Two of these shafts in each walking toy turn its cranks, which makes 100,000 a year. Measured along the shaft from the middle of the frame, the plates' inner faces lie at 4.5 mm each way, 0.4 mm thick with 2.4 mm holes; a 48-tooth wheel of module 0.4 and profile shift −0.4 runs at 1.5 to 2.1 mm on the left, its axis 11.4 mm away; and one of the two shafts also carries a wheel with a 2.8 mm bore, 1.4 mm long, from 2.9 mm on the left. Crank webs, 1.2 mm thick with a 2 mm D-shaped hole whose flat is 0.65 mm from the centre, sit outside both plates from 5.4 mm and must stand half a turn apart under 7.3 N mm of torque, while a spring's coils come within 1.9 mm of the axis on the right. The 48-tooth wheel drives both shafts, and both carry the same two legs, whose slots let the cranks of one shaft stand at most 7° out of line with the other's.

Both places get the same shaft, so each has the seat for the second wheel, though only one uses it. A centre distance of 11.4 mm leaves 9 teeth for the pinion, which is in one piece with the shaft. Its shift of +0.4 lessens the undercut of so few teeth.

The body is 2.7 mm, which clears the coils by 0.5 mm. The knurled seat of 2.84 mm is smaller than the teeth's roots, so the wheel is pressed on until it meets the pinion. Journals of 2.3 mm run with 0.1 mm of play, and the shoulders leave 0.1 mm at each plate.

Flats on opposite sides of the two ends set the webs half a turn apart without a jig. The ends are then riveted over the webs to 2.5 mm.

The blank is headed from wire and only the teeth are hobbed. The hob must be timed to the flats, with a tooth in line with the flat at the seat's end to within 3°: teeth cut at random, 40° apart, could set the cranks of the two shafts up to 20° out of line, and the legs would jam. The low-carbon steel is still soft enough to rivet.

The model, in CadQuery:

```python
"""Crank shaft."""

from math import acos, cos, degrees, pi, radians, sin, tan
import cadquery as cq

PLATE = 0.4  # frame and legs
END_PLAY = 0.1  # at each end of a shaft
GRIP = 0.04  # interference of a knurled seat
LEAD = 0.15
ENTRY = 0.3
MODULE = 0.4
SHIFT = 0.4
PRESSURE_ANGLE = 20
MAIN = (48, 9)
FRAME_X = 4.5  # inner faces
SHAFT_X = FRAME_X - END_PLAY  # shoulders inside the frame
PIVOT_X = FRAME_X + PLATE + 0.5  # pivots end outside it
SECOND_X = 2.9
CRANK_TEETH_X = (1.2, SECOND_X)
CRANK_BODY_D, CRANK_SEAT_D, CRANK_JOURNAL_D, CRANK_END_D = 2.7, 2.8, 2.3, 2
CRANK_FLAT = 0.65  # from the axis, toward the pin: opposite flats set the two webs of a shaft half a turn apart
WEB_T = 1.2
CRANK_HEAD_LAP, CRANK_HEAD_H, CRANK_TAIL = 0.25, 0.25, 0.55  # the shaft's ends are riveted over the webs
RIVET_PLAY = 0.05


def polar(r, angle):
    return r * cos(radians(angle)), r * sin(radians(angle))


def half_section(steps, lead=LEAD):
    """Corners of a shaft's half section from its steps: (diameter, from z, to z, perhaps a chamfer there), with a lead-in at both ends."""
    line = []
    for d, z0, z1, *bevel in steps:
        line += [(d / 2, z0), *[(d / 2, z1 - size) for size in bevel], (d / 2 - sum(bevel), z1)]
    (r0, z0), (r1, z1) = line[0], line[-1]
    first, last = (min(lead, (end - start) / 2) for _, start, end in (steps[0], steps[-1]))
    return [(0, z0), (r0 - first, z0), (r0, z0 + first), *line[1:-1], (r1, z1 - last), (r1 - last, z1), (0, z1)]


def turned(steps, lead=LEAD):
    return cq.Workplane("XZ").polyline(half_section(steps, lead)).close().revolve(360, (0, 0, 0), (0, 1, 0))


def tip_radius(teeth, shift):
    return MODULE * (teeth / 2 + 1 + shift)


def gear(teeth, shift, backlash=0.0):
    """Outline of involute teeth, the first of them on +x."""
    alpha, pitch = radians(PRESSURE_ANGLE), MODULE * teeth / 2
    base, tip, root = pitch * cos(alpha), tip_radius(teeth, shift), pitch - MODULE * (1.25 - shift)
    involute = lambda r: tan(acos(base / r)) - acos(base / r)
    at_base = (MODULE * (pi / 2 + 2 * shift * tan(alpha)) - backlash) / (2 * pitch) + involute(pitch)
    low = max(base, root)
    flank = [(r, degrees(at_base - involute(r))) for r in (low, (2 * low + tip) / 3, tip)]
    foot, step = flank[0][1], 360 / teeth
    outline = cq.Workplane("XY").moveTo(*polar(root, -foot))
    for k in range(teeth):
        rise = [polar(r, k * step - angle) for r, angle in flank]
        fall = [polar(r, k * step + angle) for r, angle in flank]
        if k > 0:
            outline = outline.lineTo(*polar(root, k * step - foot))
        if low > root:
            outline = outline.lineTo(*rise[0])
        outline = outline.threePointArc(rise[1], rise[2]).lineTo(*fall[2]).threePointArc(fall[1], fall[0])
        if low > root:
            outline = outline.lineTo(*polar(root, k * step + foot))
    return outline.close()


def crank_shaft_steps(closed):
    web = PIVOT_X + WEB_T
    head = [(CRANK_END_D, PIVOT_X, web), (CRANK_END_D + 2 * CRANK_HEAD_LAP, web, web + CRANK_HEAD_H)]
    end = [(CRANK_JOURNAL_D, SHAFT_X, PIVOT_X), *(head if closed else [(CRANK_END_D - RIVET_PLAY, PIVOT_X, web + CRANK_TAIL)])]
    body = [(CRANK_BODY_D, -SHAFT_X, SECOND_X), (CRANK_SEAT_D + GRIP, SECOND_X, SHAFT_X)]
    return [(d, -b, -a) for d, a, b in end[::-1]] + body + end


def crank_flats(closed):
    """From the axis, from z and to z of the flats at the shaft's left end; they follow the round, at the same depth."""
    return [(CRANK_FLAT + (d - CRANK_END_D) / 2, start, end) for d, start, end in crank_shaft_steps(closed) if start >= PIVOT_X]


def pinion_shaft(steps, teeth, span):
    pinion = gear(teeth, SHIFT).extrude(span[1] - span[0]).translate((0, 0, span[0]))
    return turned(steps, ENTRY).union(pinion)


closed = True

crank = pinion_shaft(crank_shaft_steps(closed), MAIN[1], CRANK_TEETH_X)
for flat, start, end in crank_flats(closed):
    cutter = (
        cq.Workplane("XY")
        .box(CRANK_END_D, 2 * CRANK_END_D, end - start, centered=(False, True, False))
        .translate((flat, 0, start))
    )
    crank = crank.cut(cutter).cut(cutter.rotate((0, 0, 0), (0, 1, 0), 180))

result = crank
```
